- Turns a tap changer's pinion inside a sealed transformer from a knob outside: 120 degrees each way, 1 N m.
- Datum: the cover's top, heights upward.
- Gland: 12 mm bore from -26 to 14, chamfered at its lower end. It is the only bearing.
- Pinion below: 12 mm bore from -66 to -38, with a 4 mm cross pin at -44.
- Knob above: a web from 18.5 to 28 with a 9 mm square hole, one corner filled by 2.5 mm. It lifts 7 against a spring that bears on a washer at 46; an M5 x 10 screw holds the washer. The spring pulls the shaft up with as much as 40 N.
- Oil at 0.32 bar must not pass, even after years outdoors.
- 400 a year.

The upper end of this shaft is outdoors and it has to seal, so it is turned from stainless 303.

The journal is 11.94 in the 12 mm bore. Two O-ring grooves, 9.1 across, lie within the gland at -12 and 2; rings of 1.8 are squeezed by 19 % there, and the second backs up the first. Below the gland a collar of 15.8 takes the spring's 40 N and the oil's 4 N. Above it a groove holds a clip, so the shaft cannot drop. End float is 0.2.

The knob's end is a square of 8.9 with one corner cut, so the knob fits one way only and always shows the true tap. The square's other corners are rounded to 11.5, and the gland slides over them.

An M5 thread, 11 deep, takes the washer's screw. At the clip groove, 9 across, 1 N m makes about 7 MPa. The square and the cross hole are cut after turning.

CAD program (OpenSCAD, mm):

```openscad
// Tap shaft.

$fn = 96;

SPRING_PIN_D = 4;
COARSE = [[3, 0.5], [4, 0.7], [5, 0.8], [6, 1], [8, 1.25], [10, 1.5], [12, 1.75], [16, 2], [20, 2.5]];
EDGE = 0.5;  // broken edges of turned pieces
POINT = tan(31);  // depth of a drill's cone, over its radius
COVER_TOP = 1058;
GLAND_TOP = 14;
GLAND_FOOT = -26;
SHAFT_D = 12;
SHAFT_PLAY = 0.06;
SHAFT_COLLAR = 15.8;
SHAFT_SQUARE = 9;
SQUARE_Z = 18;
SHAFT_TOP = 46;
O_RING_ZS = [-12, 2];
SQUARE_PLAY = 0.1;
SQUARE_ROUND = 11.5;
SQUARE_KEY = 2.5;
END_FLOAT = 0.2;
SHAFT_THREAD_L = 11;
O_GROOVE = [9.1, 2.5];  // diameter, width
CLIP_GROOVE = [9, 1.15];
PINION_W = 16;
HUB_H = 12;
RACK_Z = 1000;
HUB_TOP = RACK_Z + PINION_W / 2 + HUB_H - COVER_TOP;
eps = 0.01;

module tube(outer, bore, height) {
    linear_extrude(height)
        difference() {
            circle(d = outer);
            circle(d = bore);
        }
}

// The room of a blind thread under z = 0, drilled three pitches deeper.
module tapped(d, length) {
    pitch = lookup(d, COARSE);
    core = (d - pitch) / 2;
    depth = length + 3 * pitch;
    rotate_extrude()
        polygon([[0, eps], [d / 2, eps], [d / 2, -length], [core, -length],
                 [core, -depth], [0, -depth - POINT * core]]);
}

// One corner is cut off, so that the knob goes on one way only.
module keyed_square(size) {
    h = size / 2;
    polygon([[h, h], [-h, h], [-h, SQUARE_KEY - h], [SQUARE_KEY - h, -h], [h, -h]]);
}

r = (SHAFT_D - SHAFT_PLAY) / 2;
foot = HUB_TOP - HUB_H - PINION_W;
collar = SHAFT_COLLAR / 2;
neck = SQUARE_ROUND / 2;

difference() {
    rotate_extrude()
        polygon([
            [0, foot], [r - EDGE, foot], [r, foot + EDGE],
            [r, HUB_TOP], [collar, HUB_TOP],
            [collar, GLAND_FOOT - END_FLOAT], [r, GLAND_FOOT - END_FLOAT],
            [r, SQUARE_Z - 1.5], [neck, SQUARE_Z],
            [neck, SHAFT_TOP - EDGE], [neck - EDGE, SHAFT_TOP], [0, SHAFT_TOP]
        ]);

    translate([0, 0, SQUARE_Z])
        linear_extrude(SHAFT_TOP - SQUARE_Z + eps)
            difference() {
                circle(collar);
                keyed_square(SHAFT_SQUARE - SQUARE_PLAY);
            }

    // O-rings, squeezed 19%
    for (z = O_RING_ZS)
        translate([0, 0, z - O_GROOVE[1] / 2])
            tube(SHAFT_COLLAR, O_GROOVE[0], O_GROOVE[1]);

    // DIN 6799 groove
    translate([0, 0, GLAND_TOP])
        tube(SHAFT_COLLAR, CLIP_GROOVE[0], CLIP_GROOVE[1]);

    translate([0, 0, SHAFT_TOP])
        tapped(5, SHAFT_THREAD_L);

    translate([0, 0, HUB_TOP - HUB_H / 2])
        rotate([90, 0, 0])
            cylinder(d = SPRING_PIN_D, h = 2 * SHAFT_D, center = true);
}
```
